Sixty times a year we need the conductor that brings 600 W at 13.56 MHz down to the buried electrode of a plasma head. The electrode's top face is the datum; it has an M6 thread 14 mm deep. An insulating bush with an 8.1 mm bore surrounds the conductor from there up to 39 mm. At 45 mm, a 1 mm copper strap lies on its end, held by an M4 screw that reaches 10.5 mm down and is tightened to 1.2 N m whenever the head is serviced. About half of that torque goes down the conductor. The joint at the electrode is potted afterwards and can never be tightened again.

The lower joint has to outlast every later turn of the strap's screw. I tighten it once to 2.5 N m with threadlocker, four times the 0.6 N m that comes down from above.

The rod is turned from free-cutting brass, which conducts well and threads cleanly, and is silver plated so that its contact faces stay good. The body is 8 mm in diameter and 45 mm long, an easy fit in the bush. Its shoulder makes the contact on the electrode, around a 12 mm M6 stud that stays clear of the thread's end.

The weakest place is the 4.5 mm relief above the thread. Even if it took the full 2.5 N m, the shear would be 16 × 2,500/(π × 4.5³) = 140 MPa, against about 180 MPa at yield.

The top is tapped M4, 12 mm deep. Two flats, 7 mm apart and 5 mm high, take a spanner just above the bush.

The model, in build123d:

```python
"""Feed rod. Screwed down for good on the bare electrode, at 2.5 N m with high-strength threadlocker; it clamps no seal.

The M6 stud's neck yields at 3.2 N m; the strap's M4 screw takes 1.2, and sends half of that down the rod.

Heights are the plasma head's: the electrode's top face lies at z = 45, and the strap at z = 90."""

import math
from build123d import *

PITCH = {3: 0.5, 4: 0.7, 5: 0.8, 6: 1, 8: 1.25, 16: 2}
RUN_OUT = 3
ELECTRODE_H = 30
ELECTRODE_Z = 30
FEED_D = 8
FEED_STUD = 6
FEED_STUD_L = 12
FEED_TAP = 12
FEED_FLATS = (7, 5)
STRAP_Z = 90
X = Vector(1, 0, 0)
Z = Vector(0, 0, 1)
UP = (Align.CENTER, Align.CENTER, Align.MIN)
CUT = Mode.SUBTRACT
BOTH = (-1, 1)


def at(point, out=Z, across=None):
    """A place whose z points along out. On an upright face its y points up."""
    out = Vector(out).normalized()
    if across is None:
        across = X if abs(out.Z) > 0.999 else Z.cross(out)
    return Plane(Vector(point), Vector(across), out).location


def block(xs, ys, zs, mode=Mode.ADD):
    with Locations((min(xs), min(ys), min(zs))):
        Box(*(abs(b - a) for a, b in (xs, ys, zs)), align=(Align.MIN,) * 3, mode=mode)


def span(size, middle=0):
    return middle - size / 2, middle + size / 2


def bosses(points, way, d, long, mode=Mode.ADD):
    with Locations(*[at(p, way) for p in points]):
        Cylinder(d / 2, long, align=UP, mode=mode)


def holes(points, way, d, deep):
    bosses(points, way, d, deep, CUT)


def core_drill(size, pitch):
    return round(size - pitch + 0.01, 1)


def tapped_holes(points, way, size, deep, pitch=None):
    """Blind threads, with the core hole that runs on under them."""
    pitch = pitch or PITCH[size]
    holes(points, way, size, deep)
    holes(points, way, core_drill(size, pitch), deep + RUN_OUT * pitch)


def outline(points):
    """A sketch through (x, y) or (x, y, corner radius)."""
    if sum(a[0] * b[1] - a[1] * b[0] for a, b in zip(points, points[1:] + points[:1])) < 0:
        points = points[::-1]
    with BuildSketch() as sketch:
        Polygon(*[p[:2] for p in points], align=None)
        for x, y, radius in [p for p in points if len(p) == 3]:
            fillet(sketch.vertices().sort_by_distance((x, y, 0))[0], radius)
    return sketch.sketch


def turned(profile, mode=Mode.ADD):
    """Revolves (radius, z) about z."""
    revolve(Plane.XZ * outline(profile), Axis.Z, mode=mode)


def relief(size, pitch):
    """Root diameter and width of the groove that a thread runs into."""
    return size - 1.5 * pitch, max(2 * pitch, 1.6)


def threaded_end(size, shoulder, tip):
    """The profile of a stud, from its relief to the axis."""
    (root, wide), way = relief(size, PITCH[size]), math.copysign(1, tip - shoulder)
    return [(root / 2, shoulder), (root / 2, shoulder + way * wide), (size / 2, shoulder + way * wide),
            (size / 2, tip - way * (size - root) / 2), (root / 2, tip), (0, tip)]


FEED_SEAT = (0, 0, ELECTRODE_Z + ELECTRODE_H / 2)

seat, r, (flats, long) = FEED_SEAT[2], FEED_D / 2, FEED_FLATS
with BuildPart() as rod:
    turned([*threaded_end(FEED_STUD, seat, seat - FEED_STUD_L)[::-1], (r, seat), (r, STRAP_Z), (0, STRAP_Z)])
    tapped_holes([(0, 0, STRAP_Z)], -Z, 4, FEED_TAP)
    for i in BOTH:
        block((i * flats / 2, i * FEED_D), span(FEED_D), (STRAP_Z - long, STRAP_Z), CUT)

result = rod.part
```
